- Holds an electric motor at a fixed distance from a sealed pump, which it drives by magnets through a closed wall.
- Datum: the outer face of that wall, on the pump axis; z toward the motor.
- Pump flange: 62 mm square, four M3 screws at (±25, ±25).
- Motor: 46 mm across, 270 g, front face at z 20, two M3 threads at ±9.5, 5 mm spindle.
- Turning inside: a 36 mm magnet with its carrier from z 0.9 to 8.4, then an 11 mm hub up to z 13.9.
- The magnets pull the motor toward the pump with 60 N. Peak torque 0.2 N m at 9,500 rpm.
- Under a crop sprayer's tank, with the pump's axis level, so splashed and rinsed.
- Needed: 60,000 a year, two per aircraft.

The distance from motor to wall sets the magnets' gap, so I want one stiff piece between the two and no stack of spacers. It is a cup with a flange, moulded in glass-filled nylon, which draws straight out of the mould with 1° of draft. Plastic also keeps eddy currents away from the spinning magnet, which a metal cup this close would heat up with.

The cup is 41 mm wide inside, so the 36 mm magnet has 2.5 mm all round. Wall, roof and flange are 3 mm. The roof's inner face lies at z 17, which leaves room over the hub for the heads of the two motor screws; they go in from inside, before the magnet is fitted.

The 60 N pull presses the motor on to the roof, so its screws are not loaded by it. A 10 mm hole passes the spindle. Four M3 screws at the corners clamp the bracket and the pump's closed wall to the pump together.

Neither the flange nor the motor's face is sealed, so rinse water can creep in. Without a drain it would stay round the magnet, where it drags and can freeze. So the flange's pump face has two grooves 6 mm wide and 1.5 mm deep, from the cup's mouth to the middle of the edges at y -31 and y 31. They draw straight out with the rest, and leave 1.5 mm of flange over them. The bracket is fitted with one groove at the bottom and the other at the top. The lower one drains the cup; the upper one lets in air, without which so narrow a groove can hold its water. A splash that enters at the top leaves at the bottom. Either groove may be the lower one, so the bracket fits both pumps without a mark.

CAD program (build123d, mm):

```python
"""Pump bracket."""

import math
from build123d import *

BOTH = (1, -1)
PUMP_FLANGE = 62
PUMP_SCREWS = [(x * 25, y * 25) for x in BOTH for y in BOTH]
PUMP_MAGNET = (36, 16, 5)
BRACKET_H = 20
BRACKET_T = 3
CUT = Mode.SUBTRACT
Z = Vector(0, 0, 1)


def tan(degrees):
    return math.tan(math.radians(degrees))


def cos(degrees):
    return math.cos(math.radians(degrees))


def symmetric(half):
    """The corners of an outline from those of its +x half."""
    return half + [(-c[0], *c[1:]) for c in reversed(half) if c[0]]


def sketch(corners, on=Plane.XY, inset=0):
    """A sketch through corners (x, y) or (x, y, radius), moved inward by inset."""
    points = [Vector(*c[:2]) for c in corners]
    hand = math.copysign(1, sum(a.cross(b).Z for a, b in zip(points, points[1:] + points[:1])))
    turns = []
    for corner, before, here, after in zip(corners, points[-1:] + points[:-1], points, points[1:] + points[:1]):
        into, out = (here - before).normalized(), (after - here).normalized()
        here += Z.cross(into + out) * (hand * inset / (1 + into.dot(out)))
        r = max(corner[2] - inset * math.copysign(1, hand * into.cross(out).Z), 0.2) if len(corner) > 2 and corner[2] else 0
        half = into.get_angle(out) / 2
        turns.append((here - into * r * tan(half), here + (out - into).normalized() * r * (1 / cos(half) - 1), here + out * r * tan(half)) if r else (here,))
    with BuildSketch(on, mode=Mode.PRIVATE) as drawn:
        with BuildLine():
            for turn, following in zip(turns, turns[1:] + turns[:1]):
                if len(turn) == 3:
                    ThreePointArc(*turn)
                if (following[0] - turn[-1]).length > 1e-6:
                    Line(turn[-1], following[0])
        make_face()
    return drawn.sketch


def pad(corners, start, end, draft=0, on=Plane.XY, mode=Mode.ADD, inset=0):
    """Extrudes an outline from start to end along the plane's normal; with draft it narrows on the way."""
    foot = sketch(corners, on.offset(start), inset)
    if draft:
        return loft([foot, sketch(corners, on.offset(end), inset + abs(end - start) * tan(draft))], ruled=True, mode=mode)
    return extrude(foot, abs(end - start), dir=on.z_dir * (end - start), mode=mode)


def turned(profile, places=(Pos(),), mode=Mode.ADD):
    """Revolves a profile of (radius, z) or (radius, z, fillet) about the z of each place."""
    body = revolve(sketch(profile, Plane.XZ), Axis.Z, mode=Mode.PRIVATE)
    add([place * body for place in places], mode=mode)


def boss(places, d, start, end, draft=0, mode=Mode.ADD):
    """A round boss or pocket at each place, d across at start."""
    turned([(0, start), (d / 2, start), (d / 2 - abs(end - start) * tan(draft), end), (0, end)], places, mode)


def points_on(points, z=0):
    return [Pos(x, y, z) for x, y in points]


SMALL_MOTOR_SCREWS = [Pos(0, s * 9.5) for s in BOTH]


def pump_flange_outline():
    half = PUMP_FLANGE / 2
    return symmetric([(0, -half - 0.6), (half, -half, 6), (half, half, 6), (0, half + 0.6)])


r = PUMP_MAGNET[0] / 2 + 2.5
with BuildPart() as bracket:
    pad(pump_flange_outline(), 0, BRACKET_T, 1)
    boss([Pos()], 2 * (r + BRACKET_T), 0, BRACKET_H, 1)
    boss([Pos()], 2 * r, 0, BRACKET_H - BRACKET_T, 1, CUT)
    boss([Pos()], 10, 0, BRACKET_H, mode=CUT)
    boss(SMALL_MOTOR_SCREWS + points_on(PUMP_SCREWS), 3.4, 0, BRACKET_H, mode=CUT)
    pad([(-3, -PUMP_FLANGE), (3, -PUMP_FLANGE), (3, PUMP_FLANGE), (-3, PUMP_FLANGE)], 0, 1.5, 1, mode=CUT)  # grooves from the cup's mouth to both edges: the lower drains it, the upper lets in air

result = bracket.part
```
